A flat carrier rests on three of these parts, which set its height and level by hand. All three are alike; 120 a year.

Heights count from the top of the aluminium wall that each one stands in. The wall is 15 mm thick and can be threaded 19 mm deep.

- Carrier underside: adjustable from 4.5 to 6.5 mm. The part itself must stop it at 4.5 mm.
- At most 0.5 mm a turn, by screwdriver from above.
- Load: up to 100 N down. The setting must not creep.
- Above the underside the part stands in a 7.4 mm hole, 60 mm long, through the 15 mm carrier and a 45 mm block on top of it. At one place the hole's lowest 6 mm are reamed to 6.0 mm and centre the carrier, which must still tilt slightly; at another its lowest 15 mm are 6.2 mm wide.
- A spring plunger presses on it with 12 N, 37 mm above the carrier's underside, 3 mm from the axis.
- The carrier must lift off without disturbing the setting.

One turned piece does the lifting, the stopping and the centring. The thread is M8 x 0.5, which gives 0.5 mm a turn. Its lead angle is only 1.2°, so 100 N can't turn it. All 14.5 mm of thread stays in the wall over the whole range.

The carrier sits on a 12 mm collar. The collar is 4.5 mm thick, so it lands on the wall exactly at the lower limit. Around a 7.4 mm hole it bears 100 N at 1.4 MPa.

Above it a 5.96 mm journal fits the 6.0 mm hole with 0.04 mm of play. The first 3 mm are undercut to 5.6 mm, so only 3 mm of the hole guides and the carrier can tilt. The journal also gives the plunger its surface, and ends in a screwdriver slot 2 mm below the block's top. The carrier lifts straight off.

Free-cutting 303 stainless turns cleanly and needs no plating.

The part in build123d (millimetres):

```python
"""Adjuster spindle.

z = 0 is the collar's top, where the carrier rests, 4.5 to 6.5 mm above the wall.
DECK_TOP and CARRIER_Z count from the underside of the product's frame.
"""

from build123d import *

DECK_TOP = 300
WALL_H = 76
CARRIER_Z = 381
SPINDLE_D = 8
Z_RANGE = [-0.5, 1.5]
JOURNAL_D = 5.96
JOURNAL_L = 58
UNDERCUT_D = 5.6
COLLAR_D = 12
RELIEF_D = 7
RELIEF_L = 3
SPINDLE_L = 22
COLLAR_T = CARRIER_Z + Z_RANGE[0] - DECK_TOP - WALL_H  # the collar lands on the wall at the lower end of Z
X, Y, Z = Vector(1, 0, 0), Vector(0, 1, 0), Vector(0, 0, 1)
UP = (Align.CENTER, Align.CENTER, Align.MIN)


def at(x=0, y=0, z=0, turn=0):
    return Location((x, y, z), (0, 0, turn))


def facing(point, way, turn=0):
    """A place whose z points along way."""
    return Plane(point, x_dir=Y if abs(way.X) > 0.9 else X - way * way.X, z_dir=way).location * at(turn=turn)


def span(size, middle=0):
    return middle - size / 2, middle + size / 2


def block(x, y, z, radius=0, axis=Axis.Z, mode=Mode.ADD):
    """A block between limits, with its edges along the axis rounded."""
    solid = Solid.make_box(x[1] - x[0], y[1] - y[0], z[1] - z[0], Plane((x[0], y[0], z[0])))
    add(solid.fillet(radius, solid.edges().filter_by(axis)) if radius else solid, mode=mode)


def pocket(x, y, z, radius=0, axis=Axis.Z):
    block(x, y, z, radius, axis, Mode.SUBTRACT)


def boss(points, way, d, height, mode=Mode.ADD):
    with Locations([facing(point, way) for point in points]):
        Cylinder(d / 2, height, align=UP, mode=mode)


SPINDLE_THREAD = (-SPINDLE_L, -COLLAR_T - RELIEF_L)
SPINDLE_STEPS = [(SPINDLE_D, *SPINDLE_THREAD), (RELIEF_D, SPINDLE_THREAD[1], -COLLAR_T), (COLLAR_D, -COLLAR_T, 0), (UNDERCUT_D, 0, RELIEF_L), (JOURNAL_D, RELIEF_L, JOURNAL_L)]
SPINDLE_SLOT = (1.6, 2)

with BuildPart() as spindle:
    for d, z0, z1 in SPINDLE_STEPS:
        boss([(0, 0, z0)], Z, d, z1 - z0)
    rims = spindle.edges().filter_by(GeomType.CIRCLE).sort_by(Axis.Z)
    chamfer([rims[0], rims[-1]], 0.5)
    pocket(span(JOURNAL_D + 2), span(SPINDLE_SLOT[0]), (JOURNAL_L - SPINDLE_SLOT[1], JOURNAL_L))

result = spindle.part
```
